To keep a clockwork toy from racing, a soft rotor of 7.1 mm radius swings two shoes outward, and they need a fixed round wall to rub on at up to 3,700 rpm and 0.7 N mm. The rotor lies between 0.8 and 3.8 mm from the inner face of a 0.6 mm steel side plate, which has a 1.7 mm hole 9.2 mm above the rotor's axis and another as far below it. The plate ends 2.4 mm in front of the axis, and has a 7 mm window centred 7.7 mm behind it. Other pieces leave 12 mm straight above and below the axis, but only 9.3 mm toward the upper rear, a grit wheel starts 7.8 mm from the plate, and 100,000 toys are built a year.

The shoes must be free at low speed and touch soon after they start to swing, so I set the wall at 7.5 mm radius, 0.4 mm outside them. It is 4.3 mm high, which covers the rotor with 0.5 mm to spare and stays 3.5 mm short of the grit wheel.

The heat is small: 0.7 N mm at 3,700 rpm is 0.27 W at most. A plain ABS ring, about 1 mm thick, will do. The plate covers only part of one end, but the rotor is pressed on its shaft and rubs only on the wall, so the ring needs no floor, and the mould is a simple one parted on the seat. The bore opens by 1 degree toward the rotor's side for the draw.

Two ears carry 1.6 mm pegs through the plate's holes. Their ends are formed hot into 2.3 mm heads outside, which saves screws and keeps the drum from turning.

The model, in CadQuery:

```python
"""Governor drum."""

import cadquery as cq

DRAFT = 2
SIDE_T = 0.6
DRUM_R, DRUM_WALL, DRUM_H, DRUM_EAR, DRUM_PEG_D, DRUM_HEAD = 7.5, 1, 4.3, (9.2, 3), 1.6, (2.3, 0.35)
peg = SIDE_T
head = DRUM_HEAD

ear_points = [(0, -DRUM_EAR[0]), (0, DRUM_EAR[0])]

drum = cq.Workplane("XY").circle(DRUM_R + DRUM_WALL + 0.1).extrude(DRUM_H, taper=1)
ears = cq.Workplane("XY").pushPoints(ear_points).circle(DRUM_EAR[1] / 2).extrude(1.5, taper=DRAFT)
bore = cq.Workplane("XY").circle(DRUM_R - 0.04).extrude(DRUM_H, taper=-1)
pegs = cq.Workplane("XY").pushPoints(ear_points).circle(DRUM_PEG_D / 2).extrude(-peg)
heads = (
    cq.Workplane("XY", origin=(0, 0, -peg))
    .pushPoints(ear_points)
    .circle(head[0] / 2)
    .extrude(-head[1])
)

result = drum.union(ears).cut(bore).union(pegs).union(heads)
```
